A motor's encoder wires leave through a square tower, open at the top. The lid closes it and carries the signal connector. All squares share the tower's centre; heights are from its rim.

- Tower: 40 mm square outside, 33 mm inside, with a 6 mm boss in each corner. M3 x 10 screws on a 29.4 mm square.
- A 1 mm gasket on the rim seals at 0.8 mm and must not be crushed further. It has to be located.
- Connector: plate 25 mm square and 3 mm thick, M3 x 8 screws on a 20 mm square, on a gasket squeezed to 1.6 mm. Its body, 15.6 mm across, reaches 7 mm below the plate.
- IP65: no screw hole may lead inside.
- Lid, connector and wires are fitted as one group.
- 12,000 a year.

Water could follow the connector's screws, so their threads have to end in metal. The lid is only 4.5 mm thick, so under each of these screws I add a boss, 5.6 mm across and 3.7 mm high. A hole drilled 6.8 mm deep then still has 1.4 mm below it. Such bosses come free in a die casting of A380; only the holes are machined.

Four corner feet, 0.8 mm high, stand on the tower's rim. They set the gasket's squeeze, whatever the screws' torque, and hold the gasket between them. They begin 1 mm outside the lid screws' centres and stand 0.3 mm back from the edge.

The lid is 39.5 mm square, about flush with the tower. The connector's body passes a 16.5 mm hole. The lid screws' heads sit in 1.2 mm deep seats, clear of the connector's plate.

CAD program (FreeCAD, mm):

```python
"""Tower lid. Z points up and out of the tower; Z = 0 is the lid's underside, 0.8 above the tower's rim, on which the feet stand."""

import FreeCAD as App
import Part
from FreeCAD import Vector
from math import radians, tan

draft_in = 2.5
clear_d = {2.5: 2.9, 3: 3.4, 4: 4.5, 5: 5.5}
gasket_gap = 0.8
foot_off = 1  # the lid stands on corner feet, which begin so far outside its screws' centres
blind_boss_d, blind_boss_h = 5.6, 3.7  # closes each hole that is tapped from outside
plate_tap_depth, plate_drill_depth = 6, 6.8  # for the connector's screws, which enter 3.4
cap_edge_r = 1.5
lid_w, lid_t, lid_pitch, lid_sunk, lid_hole = 39.5, 4.5, 29.4, 1.2, 16.5
head_seat_d = 6
parting_step = 0.3  # the lid's feet stand back from its edge, so that a mismatch of the die leaves no ledge
signal_pitch = 20


def square_of(pitch):
    return [(u * pitch / 2, v * pitch / 2) for u, v in ((1, 1), (-1, 1), (-1, -1), (1, -1))]


def lean(depth, angle=draft_in):
    return abs(depth) * tan(radians(angle))


def between_feet(pitch):
    """What the four corner feet of a square box leave free: a square that stands on its tip."""
    side = pitch * 2 ** 0.5 + 2 * foot_off
    free = drafted(side, 0, 0, -gasket_gap, -5)
    return free.rotated(Vector(0, 0, 0), Vector(0, 0, 1), 45)


def square_wire(side, corner_r, z):
    if not corner_r:
        points = [Vector(x, y, z) for x, y in square_of(side)]
        return Part.makePolygon(points + points[:1])
    arcs = [
        Part.makeCircle(corner_r, Vector(x, y, z), Vector(0, 0, 1), 90 * i, 90 * (i + 1))
        for i, (x, y) in enumerate(square_of(side - 2 * corner_r))
    ]
    edges = []
    for i, arc in enumerate(arcs):
        edges.append(Part.makeLine(arcs[i - 1].Vertexes[-1].Point, arc.Vertexes[0].Point))
        edges.append(arc)
    return Part.Wire(edges)


def drafted(side, corner_r, start, end, angle):
    """A prism that has the outline at Z = start and narrows by the angle toward Z = end; a negative angle widens it."""
    inset = lean(end - start, angle)
    end_r = corner_r - inset if corner_r else 0
    return Part.makeLoft([square_wire(side, corner_r, start), square_wire(side - 2 * inset, end_r, end)], True, True)


def lid_casting():
    plate = drafted(lid_w, cap_edge_r, 0, lid_t, draft_in)
    feet = drafted(lid_w - 2 * parting_step, cap_edge_r - parting_step, 0, -gasket_gap, 5)
    feet = feet.cut(between_feet(lid_pitch))
    cuts = [Part.makeCone(lid_hole / 2, lid_hole / 2 + lean(lid_t, 4.5), lid_t)]
    for x, y in square_of(lid_pitch):
        cuts.append(Part.makeCone(head_seat_d / 2, head_seat_d / 2 + lean(lid_sunk, 10), lid_sunk, Vector(x, y, lid_t - lid_sunk)))
    bosses = [
        Part.makeCone(blind_boss_d / 2 - lean(blind_boss_h, 5), blind_boss_d / 2, blind_boss_h, Vector(x, y, -blind_boss_h))
        for x, y in square_of(signal_pitch)
    ]
    return plate.multiFuse(feet.Solids + bosses).removeSplitter().cut(cuts)


holes = []
for x, y in square_of(lid_pitch):
    holes.append(Part.makeCylinder(clear_d[3] / 2, lid_t + gasket_gap + 2, Vector(x, y, -gasket_gap - 1)))
lid = lid_casting().cut(holes)
for r, depth in ((3 / 2, plate_tap_depth), (2.5 / 2, plate_drill_depth)):
    lid = lid.cut([Part.makeCylinder(r, depth, Vector(x, y, lid_t - depth)) for x, y in square_of(signal_pitch)])

result = lid.removeSplitter()
Part.show(result)
```
